- Finger knob on top of a labelling head. One opens the rollers that grip the label web; a second sets a leaf that presses on the web.
- Shaft: upright, with an M10 thread up to its top end.
- A 30 mm round lock nut sits lower on the same thread, its top 21 mm below the shaft's end. It must stay free to turn.
- The shaft is turned through 45° and back against a spring. This takes about 0.45 N m at first, and more as the spring stretches. The knob must not slip on the thread in either direction.
- Gripped with bare fingers many times a shift.
- Yearly need: 400.

The knob is turned from 6061 aluminium bar and tapped. Its head is 30 mm across and 11 mm high, so the fingers need 0.45 N m / 0.015 m = 30 N to start it. Below it an 18 mm neck, 17 mm long, lifts the head clear of the lock nut and leaves room to reach that. Both rims of the head have a 0.5 mm chamfer, because the fingers meet the lower rim as well as the top one, and a sharp corner there would cut into them many times a shift.

The M10 thread is 21 mm deep and blind, which keeps the top closed. The shaft enters by 19.5 mm, so the knob stops 1.5 mm above the nut and the shaft doesn't reach the bottom.

A thread alone would unscrew on the way back. An M4 set screw in the neck, 9 mm from the lower end, holds the knob both ways. The neck's wall is 4 mm, so a 4 mm long screw ends flush and can't catch a finger.

The model, in build123d:

```python
"""Setting knob."""

from build123d import *

UP = (0, 0, 1)
FRONT = (0, -1, 0)
BASE = (Align.CENTER, Align.CENTER, Align.MIN)
PITCH = {3: 0.5, 4: 0.7, 5: 0.8, 6: 1, 8: 1.25, 10: 1.5, 12: 1.75, 16: 2}
CORE = {3: 2.5, 4: 3.3, 5: 4.2, 6: 5, 8: 6.8, 10: 8.5, 12: 10.2, 16: 14}
LEAD_IN = 0.5
JOURNAL = 10
KNOB_D = 30
KNOB_H = 28
KNOB_SCREW = 9


def axes(points, way):
    return Locations(*[Plane(p, z_dir=way) for p in points])


def bore(points, way, d, depth, lead_in=0):
    """Flat-bottomed or through holes that start at the points."""
    with axes(points, way):
        Cylinder(d / 2, depth, align=BASE, mode=Mode.SUBTRACT)
        if lead_in:
            Cone(d / 2 + lead_in, d / 2, lead_in, align=BASE, mode=Mode.SUBTRACT)


def drilled(points, way, d, depth):
    """Blind holes that end in the drill's point."""
    bore(points, way, d, depth)
    with axes([Vector(p) + Vector(way) * depth for p in points], way):
        Cone(d / 2, 0, 0.3 * d, align=BASE, mode=Mode.SUBTRACT)


def tapped(points, way, size, depth):
    """Blind threads, drilled two pitches deeper."""
    drilled(points, way, CORE[size], depth + 2 * PITCH[size])
    bore(points, way, size, depth)


def section(steps, bores=(), z=0, edge=LEAD_IN):
    """Half section of a turned piece from z upward. steps and bores are (diameter, length); both ends are chamfered."""
    def contour(rows, way):
        points, at = [], z
        for d, length in rows:
            points += [(d / 2, at), (d / 2, at + length)]
            at += length
        (r0, z0), (r1, z1) = points[0], points[-1]
        start = [(r0 + way * edge, z0), (r0, z0 + edge)] if r0 and edge else [(r0, z0)]
        end = [(r1, z1 - edge), (r1 + way * edge, z1)] if r1 and edge else [(r1, z1)]
        return start + points[1:-1] + end

    with BuildSketch(Plane.XZ) as sketch:
        Polygon(*contour(steps, -1), *contour(bores or [(0, sum(length for _, length in steps))], 1)[::-1], align=None)
    return sketch.sketch


with BuildPart() as part:
    revolve(section([(18, KNOB_H - 10)]), Axis.Z)  # the neck, drawn 1 mm into the head
    revolve(section([(KNOB_D, 11)], z=KNOB_H - 11), Axis.Z)  # the head, a section of its own so that both its rims are chamfered
    tapped([(0, 0, 0)], UP, JOURNAL, 21)
    bore([(0, 9, KNOB_SCREW)], FRONT, 4, 9)

result = part.part
```
